This finger lever pulls the grip wire of a toy grabber. The datum is its pivot, with x forward along the handle and y toward the handle's tube.

- It turns on a fixed 9.6 mm journal, in a slot 4.5 mm high.
- A flat handle wall stands at y = 10 mm, from x = −11 to 11 mm, and can serve as a stop.
- The wire comes round the front of a 23 mm pulley centred at x = 34.8, y = −12.7 mm. It ends in an eye held by an M5 bolt.
- Squeezing the finger toward the tube must draw 6 mm of wire within 10°. A hard squeeze must stop before 12 mm.
- The child should be able to make the squeeze at least 15% lighter.
- The finger may push with 100 N.

Build 100,000 a year, for dry rooms.

The lever is flat and works in a slot, so I laser-cut it from 4 mm birch plywood, which leaves 0.5 mm of play in height.

It is a bell crank. The wire bolt sits 44 mm from the pivot, nearly square to the wire, and draws 0.77 mm a degree: 6 mm takes 7.8°. A slot lets the bolt move in to 36 mm, which makes the squeeze 18% lighter.

Two corners beside the pivot use the handle's wall. The heel rests on it when released, and the toe meets it after 14°, at 10.7 mm of wire.

The finger arm is 44 mm long and 14 mm wide. With 100 N at its end, the moment where the arm leaves the toe, 11 mm from the pivot, is 3,300 N mm on a section modulus of 131 mm³, or 25 MPa. That is a high load for plywood and needs a test. A round relief clears the pulley by 0.5 mm.

CAD program (build123d, mm):

```python
"""Trigger."""

from math import acos, atan2, cos, degrees, hypot, radians, sin, tan
from build123d import *

DRAFT = 1
BOLT_HOLE = 5.3
PLAY = 0.3  # running fits, and the least play of a cut piece
BODY_Y, CLAMP_Y = 22, 32
ARM_L = 37
ARM_ANGLE = 20
PIVOT_D = 9.6
TRIGGER_T, TRIGGER_W, TRIGGER_HUB_R = 4, 14, 9
FINGER_L, FINGER_ANGLE, FINGER_END_R = 44, 205, 5
PULL_L, PULL_ANGLE, ADJUST = 44, -47, 8
HEEL_FROM, HEEL_TO, TOE_ANGLE = 7, 10.5, 14  # a heel meets the handle's wall at rest, and a toe limits a hard squeeze
PULLEY_D = 23


def polar(r, angle, centre=(0, 0)):
    return (centre[0] + r * cos(radians(angle)), centre[1] + r * sin(radians(angle)))


def lean(depth, angle=DRAFT):
    return depth * tan(radians(angle))


def link_outline(a, ra, b, rb):
    """Two round ends and the tangents between them."""
    way = degrees(atan2(b[1] - a[1], b[0] - a[0]))
    side = degrees(acos((ra - rb) / hypot(b[0] - a[0], b[1] - a[1])))
    with BuildSketch(mode=Mode.PRIVATE) as outline:
        with BuildLine():
            ThreePointArc(polar(ra, way + side, a), polar(ra, way + 180, a), polar(ra, way - side, a))
            Line(polar(ra, way - side, a), polar(rb, way - side, b))
            ThreePointArc(polar(rb, way - side, b), polar(rb, way, b), polar(rb, way + side, b))
            Line(polar(rb, way + side, b), polar(ra, way + side, a))
        make_face()
    return outline.sketch


heel = CLAMP_Y - BODY_Y - lean(TRIGGER_T / 2)
toe = [polar(hypot(x, y), degrees(atan2(y, -x)) + TOE_ANGLE) for x, y in ((HEEL_FROM, heel), (HEEL_TO, heel), (2 * HEEL_FROM, 0))]
with BuildPart() as trigger:
    with BuildSketch() as outline:
        with Locations(polar(FINGER_L / 2, FINGER_ANGLE)):
            RectangleRounded(FINGER_L, TRIGGER_W, FINGER_END_R, rotation=FINGER_ANGLE)
        add(link_outline((0, 0), TRIGGER_HUB_R, polar(PULL_L, PULL_ANGLE), TRIGGER_W / 2))
        Polygon((0, 0), (HEEL_TO, -HEEL_FROM), (HEEL_TO, heel), (HEEL_FROM, heel), (0, TRIGGER_HUB_R), *toe, align=None)
        fillet(outline.vertices().sort_by_distance((0, -TRIGGER_W, 0))[0], 3)
        # relief for the pulley, the pivot, and the slot: with the bolt set inward, the squeeze is 18% lighter
        with Locations(polar(ARM_L, -ARM_ANGLE)):
            Circle(PULLEY_D / 2 + 0.5, mode=Mode.SUBTRACT)
        Circle((PIVOT_D + PLAY) / 2, mode=Mode.SUBTRACT)
        with Locations(polar(PULL_L - ADJUST / 2, PULL_ANGLE)):
            SlotCenterToCenter(ADJUST, BOLT_HOLE, rotation=PULL_ANGLE, mode=Mode.SUBTRACT)
    extrude(amount=TRIGGER_T)

result = trigger.part
```
